At the bottom of a robot's telescopic drive shaft, a carbon tube of 36 mm outside and 33 mm bore must be joined to a universal joint. Measured up from the joint's cross, its yoke has a 16 mm bore from 17 to 34 mm with a 6 mm cross pin at 26 mm, and the tube starts at 36 mm. With the shaft shut, an inner tube of 24 mm diameter comes down to 41 mm, a screw head within it to 38 mm, and a sliding piston inside the carbon tube comes down to 49 mm. The joint passes 36 N m, reversing with every turn of the tool. Needed: 60 a year, for dry indoor use.

Torque comes in through a pin and leaves through a bond. At 36 N m the pin presses the ends of the stub's hole with 6 × 36,000 N mm / (6 mm × 16² mm²) = 141 MPa. As that reverses all day, the plug is stainless 303, whose hole wears less than aluminium's. It is turned from bar and reamed across in a jig.

The stub is 15.98 mm in diameter and fills the yoke's bore. A 2 mm flange, flush with the tube's outside, sets the tube's end at 36 mm. Above it a 32.8 mm lap, 12 mm long, leaves 0.1 mm for adhesive all round. The bond carries 36 N m / (2π × 16.4² × 11.5 mm³) = 1.9 MPa.

The lap ends at 48 mm, 1 mm short of the piston. It is hollowed to 26 mm, 11 mm deep, so the inner tube enters with 1 mm round it, and the screw stays 1 mm off the floor. The floor left is 3 mm thick.

The model, in CadQuery:

```python
"""Tube plug."""

import cadquery as cq

LEAD = 0.5  # lead-in of bores and spigots
GLUE = 0.1
YOKE_BORE = 16
YOKE_ROOT = 17
YOKE_L = 34
YOKE_PIN = 26
YOKE_PIN_D = 6
STUB_D = YOKE_BORE - 0.02
OUTER_D, OUTER_BORE, PLUG_FLANGE, PLUG_L, PLUG_HOLLOW = 36, 33, 2, 12, (26, 11)
OUTER_START = YOKE_L + PLUG_FLANGE
PLUG_END = OUTER_START + PLUG_L


def plug_outline():
    stub, lap = STUB_D / 2, OUTER_BORE / 2 - GLUE
    return [
        (stub - LEAD, YOKE_ROOT),
        (stub, YOKE_ROOT + LEAD),
        (stub, YOKE_L),
        (OUTER_D / 2, YOKE_L),
        (OUTER_D / 2, OUTER_START),
        (lap, OUTER_START),
        (lap, PLUG_END - LEAD),
        (lap - LEAD, PLUG_END),
    ]


plug = (
    cq.Workplane("XZ")
    .polyline([(0, YOKE_ROOT), *plug_outline(), (0, PLUG_END)])
    .close()
    .revolve(360, (0, 0, 0), (0, 1, 0))
)

# room for the inner tube's end and the screw head within it
hollow = cq.Workplane("XY", origin=(0, 0, PLUG_END)).circle(PLUG_HOLLOW[0] / 2).extrude(-PLUG_HOLLOW[1])
pin_hole = cq.Workplane("XZ", origin=(0, 0, YOKE_PIN)).circle(YOKE_PIN_D / 2).extrude(OUTER_D, both=True)

result = plug.cut(hollow).cut(pin_hole)
```
